A quadcopter in a ball-shaped cage shows its team's colour with a ring of lights. Your part is the hoop that carries them under the four arms.

Datum: the craft's vertical axis and the arms' underside. The arms are 12 mm wide and 90° apart. Cable ties, 2.5 mm wide, hang the hoop from them. A self-adhesive light strip, 10 mm wide and 750 mm long, goes round its outer face. A round board, 33 mm across, also sits on the hoop with no strip behind it. It has two pairs of tie slots, 12.5 mm apart along the hoop; in each pair the slots are 8 mm apart in height.

Motor screws reach out to radius 115 and the frame's ring begins at 176. Stay within 15 mm below the arms. The load is only its own lights in knocks of 12 g. 1,000 a year, mass kept low.

Strip and board need 750 + 33 = 783 mm of circumference, so the radius must be at least 125 mm. I take 128 mm outside. That gives 804 mm, leaves 54 mm for the board and its wires, and clears the motor screws by 12 mm.

The load is tiny, so the band is PET sheet, 1 mm thick and as high as the strip, 10 mm. It is laser-cut flat and set round a warm form, which needs no mould for a 256 mm ring.

The ends meet with a 0.2 mm gap behind the board, so the board splices them. Each end has a neck 6.25 mm from the gap, in line with the board's tie slots. It is 2.8 mm long, just over a tie's width, and 7 mm high. A tie drawn tight there sits between the neck's shoulders, so the end can't pull out, and the hoop needs no glue or rivets.

CAD program (CadQuery, mm):

```python
"""Hoop band. Its ends meet on +x, where the round board (the colour selector) and its two ties splice them.
z = 0 is the band's mid-height, 7 mm below the arms' underside."""

from math import degrees
import cadquery as cq

HOOP_R, HOOP_T, HOOP_H, HOOP_SEAM = 128, 1, 10, 0.2
TIE_W = 2.5
SELECTOR_TIE_PITCH = 12.5
NECK_L, NECK_H = TIE_W + 0.3, 7  # each end of the band is necked, and hooks behind one tie of the colour selector

band = (
    cq.Workplane("XY")
    .circle(HOOP_R)
    .circle(HOOP_R - HOOP_T)
    .extrude(HOOP_H / 2, both=True)
    .cut(cq.Workplane("XY").box(4 * HOOP_T, HOOP_SEAM, 2 * HOOP_H).translate((HOOP_R, 0, 0)))
)

neck = degrees(SELECTOR_TIE_PITCH / 2 / (HOOP_R - HOOP_T / 2))
notch = cq.Workplane("XY").box(4 * HOOP_T, NECK_L, HOOP_H - NECK_H)
for a in (neck, -neck):
    for z in (HOOP_H / 2, -HOOP_H / 2):
        band = band.cut(notch.translate((HOOP_R, 0, z)).rotate((0, 0, 0), (0, 0, 1), a))

result = band
```
